Twelve leads hang down the middle of a robot's pedestal and twist as its waist turns 90 degrees each way. We need a fixed point that keeps this twist, and the leads' weight, off the plugs below.

Datum: the waist's axis at the base plate's top face; front is -Y. A bought P-clip grips the bundle, 12.7 mm across, upright on the axis and 70 mm up. The clip is 8 wide, its eye's middle stands 7.55 off its seat, and its 2.9 mm screw sits 11.55 to the side. The base plate offers 3.4 mm holes at (±13.5, -12.5) and 4.4 mm holes at (±6, -12.5). Two circuit boards leave free only the strip from y = -19 to y = -6. Allow for 20 N sideways at the clip, from a hand during service. Indoor use, 30 a year.

The strip between the boards is 13 mm deep, so the anchor is a flat post, 9 mm deep and 36 wide, with 2 mm free on each side. Its rear face lies at y = -8, which brings the clip's eye to within half a millimetre of the axis. It stands 75 mm high, just above the clip.

I print it in nylon powder: ribs, pegs and screw holes come in one piece without tooling. The front is hollowed to a 2 mm web between 2 mm side ribs, with solid blocks 10 mm high at foot and top for the screws. At the bottom of the hollow, 20 N x 60 mm = 1.2 N m gives about 15 MPa, roughly a third of what the nylon bears. Two tapered pegs place the post on the plate, and two tapping screws from below hold it.

The part in CadQuery (millimetres):

```python
"""Lead anchor. Built about the waist's axis: a ribbed post on the base plate. Its clamp takes the leads' twist and weight off the boards' plugs."""

import cadquery as cq

PILOT = 2.3
WALL = 2
PEG_D, PEG_H = 4, 1.5  # printed pegs that place a piece on a plate
CLAMP_W, CLAMP_T, TRUNK_CLAMP, NECK_CLAMP = 8, 1.2, 12.7, 6.4  # P-clips of 1/2 and 1/4 inch grip the leads on both sides of the waist and of the neck
CLAMP_EYE = {bore: bore / 2 + CLAMP_T for bore in (TRUNK_CLAMP, NECK_CLAMP)}
CLAMP_SCREW = {bore: eye + 4 for bore, eye in CLAMP_EYE.items()}
FOOT_H = 6
BASE_T = 2
FLOOR = FOOT_H + BASE_T
CLAMP_BOSS = 9
ANCHOR_Y, ANCHOR_W, ANCHOR_SCREWS, ANCHOR_PEGS, ANCHOR_CLAMP_Z = -8, 36, 27, 12, 78  # the lead anchor stands between the boards and holds the bundle on the waist's axis

ANCHOR_HOLES, ANCHOR_PEG_HOLES = ([(s * pitch / 2, ANCHOR_Y - CLAMP_BOSS / 2) for s in (-1, 1)] for pitch in (ANCHOR_SCREWS, ANCHOR_PEGS))

top, foot = ANCHOR_CLAMP_Z - FLOOR + CLAMP_W / 2 + 1, 10

anchor = (
    cq.Workplane("XZ", origin=(0, ANCHOR_Y, 0))
    .center(0, top / 2)
    .rect(ANCHOR_W, top)
    .extrude(CLAMP_BOSS)
    .edges("|Y and >Z")
    .fillet(3)
    .faces(">Y")
    .edges("not <Z")
    .fillet(1)
)
pocket = (
    cq.Workplane("XZ", origin=(0, ANCHOR_Y - WALL, 0))
    .center(0, top / 2)
    .rect(ANCHOR_W - 2 * WALL, top - 2 * foot)
    .extrude(CLAMP_BOSS)
    .edges("|Y")
    .fillet(3)
)
clamp_hole = (
    cq.Workplane("XZ", origin=(0, ANCHOR_Y, 0))
    .center(-CLAMP_SCREW[TRUNK_CLAMP], ANCHOR_CLAMP_Z - FLOOR)
    .circle(PILOT / 2)
    .extrude(CLAMP_BOSS)
)
base_holes = cq.Workplane("XY").pushPoints(ANCHOR_HOLES).circle(PILOT / 2).extrude(CLAMP_BOSS)

peg = cq.Solid.makeCone(PEG_D / 2, PEG_D / 2 - 0.3, PEG_H, dir=cq.Vector(0, 0, -1))
pegs = cq.Workplane("XY").pushPoints(ANCHOR_PEG_HOLES).eachpoint(lambda loc: peg.moved(loc))

result = anchor.cut(pocket).cut(clamp_hole).cut(base_holes).union(pegs)
```
